- While a microscope's three ion pumps are baked at 200 °C, a turbo pump draws on them through a common upright pipe. Design that pipe.
- Datum: centre of the lowest bellows' plain end; z up, y to the rear.
- Inlets: three horizontal bellows end in plain tubes, Ø16 with a 1 mm wall, at z 0, 141 and 279. All end at y 0.
- Outlet: a KF25 weld stub points down on the line y = 7. Its tube is Ø19 with a 1.5 mm wall, its upper end at z −74 and its flange face at z −110.
- Top: a flat weld disc closes the pipe, with its underside at z 295.
- Loads: 1 bar of outside air. The bellows take up errors of height and growth in the bake.
- The inside must be clean and tight enough for high vacuum.
- Quantity: 80 a year.

Three inlets in one upright line need only a straight pipe. It is a 375 mm length of 316L tube, sawn square and drilled in a jig. The low-carbon grade suits a part with five vacuum welds.

- **Tube, Ø22 × 1.4 mm.** The 19.2 mm bore takes the Ø19 outlet stub with 0.1 mm of clearance all round, 6 mm deep. Away from the holes air pressure gives only 0.8 MPa (0.1 × 11/1.4), and a few times that beside them, so strength does not set the wall. At 1.4 mm it is close to the 1 and 1.5 mm walls welded to it.
- **Three Ø16.1 holes, 80, 221 and 359 mm from the lower end.** They pierce the front wall only. At a hole's sides the tube's surface lies 7.5 mm from the axis, and the bellows' ends reach to 7 mm, so each joint closes all round.
- **Upper end.** About 8 mm of tube remain above the top hole, which keeps its weld apart from the disc's.

CAD program (build123d, mm):

```python
"""Bypass manifold. The origin is the centre of its lower end, z up and y to the rear; the brief's datum lies at y -7, z 80."""

from math import hypot
from build123d import *

UP = (0, 0, 1)
RIGHT = (1, 0, 0)
BACK = (0, 1, 0)
CUT = Mode.SUBTRACT
HERE = Location()


def facing(origin, way, x_dir=None):
    """A place at origin whose z points that way."""
    return Location(Plane(origin, x_dir or (BACK if abs(way[0]) == 1 else RIGHT), way))


def radial(azimuth, r, z, rise=0):
    """A port on the column: z points away from the beam, rising by that angle, and x upward."""
    return BEAM * Rot(0, 0, azimuth) * Pos(r, 0, z) * Rot(0, -rise, 0) * facing((0, 0, 0), RIGHT, UP)


def out(at, z):
    return at * Pos(0, 0, z)


BEAM_Y, SPECIMEN_Z = -88, 880
BEAM = Pos(0, BEAM_Y, SPECIMEN_Z)
PUMP_FLANGE_R = 148
PUMP_PORT_ZS = (336, 477, 615)
PUMP_PORTS = [radial(90, PUMP_FLANGE_R, z) for z in PUMP_PORT_ZS]
PUMP_W = 150
BYPASS_Z = 130
BYPASS_STUB_L = 30
BYPASS_KNEE = 38
BYPASS_END_D = 16
BYPASS_BELLOWS_L = 48
MANIFOLD_D = 22
MANIFOLD_WALL = 1.4
MANIFOLD_SEAT = 7
MANIFOLD_DROP = 80
MANIFOLD_L = MANIFOLD_DROP + PUMP_PORT_ZS[-1] - PUMP_PORT_ZS[0] + 16
BYPASS_PORTS = [at * facing((0, PUMP_W / 2 + BYPASS_STUB_L, BYPASS_Z), BACK) for at in PUMP_PORTS]
BYPASS_BELLOWS = [at * facing((0, -BYPASS_KNEE, BYPASS_KNEE), BACK) for at in BYPASS_PORTS]
MANIFOLD_AT = Pos(out(BYPASS_BELLOWS[0], -BYPASS_BELLOWS_L - MANIFOLD_SEAT).position - (0, 0, MANIFOLD_DROP))


def boss(d, z0, z1, *places, mode=Mode.ADD):
    with Locations(*[out(at, (z0 + z1) / 2) for at in places or [HERE]]):
        Cylinder(d / 2, abs(z1 - z0), mode=mode)


def bore(d, z0, z1, *places):
    boss(d, z0, z1, *places, mode=CUT)


def outline(points, plane=Plane.XY):
    """A sketch through (u, v) or (u, v, corner radius)."""
    with BuildSketch(plane) as sketch:
        with BuildLine():
            Polyline(*[p[:2] for p in points], close=True)
        make_face()
        for r in sorted({p[2] for p in points if len(p) > 2}):
            fillet([v for v in sketch.vertices() if any(p[2:] == (r,) and hypot(v.X - p[0], v.Y - p[1]) < 1e-4 for p in points)], r)
    return sketch.sketch


def revolved(points, at=HERE, mode=Mode.ADD):
    """A profile of (radius, z) turned about z."""
    with Locations(at):
        add(Solid.revolve(outline(points, Plane.XZ).face(), 360, Axis.Z), mode=mode)


def stepped(z0, *steps, hole=0, edge=0, at=HERE):
    """A turned shape from z0 through steps of (diameter, up to z), with both ends chamfered by edge."""
    points, z = [], z0
    for d, to in steps:
        points, z = points + [(d / 2, z), (d / 2, to)], to
    if edge:
        (r0, _), (r1, _) = points[0], points[-1]
        points = [(r0 - edge, z0), (r0, z0 + edge), *points[1:-1], (r1, z - edge), (r1 - edge, z)]
    revolved([(hole / 2, z0), *points, (hole / 2, z)], at)


def within(origin, places):
    """Places of the product, as the piece that stands at origin has them."""
    return [origin.inverse() * at for at in places]


with BuildPart() as tube:
    stepped(0, (MANIFOLD_D, MANIFOLD_L), hole=MANIFOLD_D - 2 * MANIFOLD_WALL)
    bore(BYPASS_END_D + 0.1, -BYPASS_BELLOWS_L - MANIFOLD_SEAT, 0, *within(MANIFOLD_AT, BYPASS_BELLOWS))

result = tube.part
```
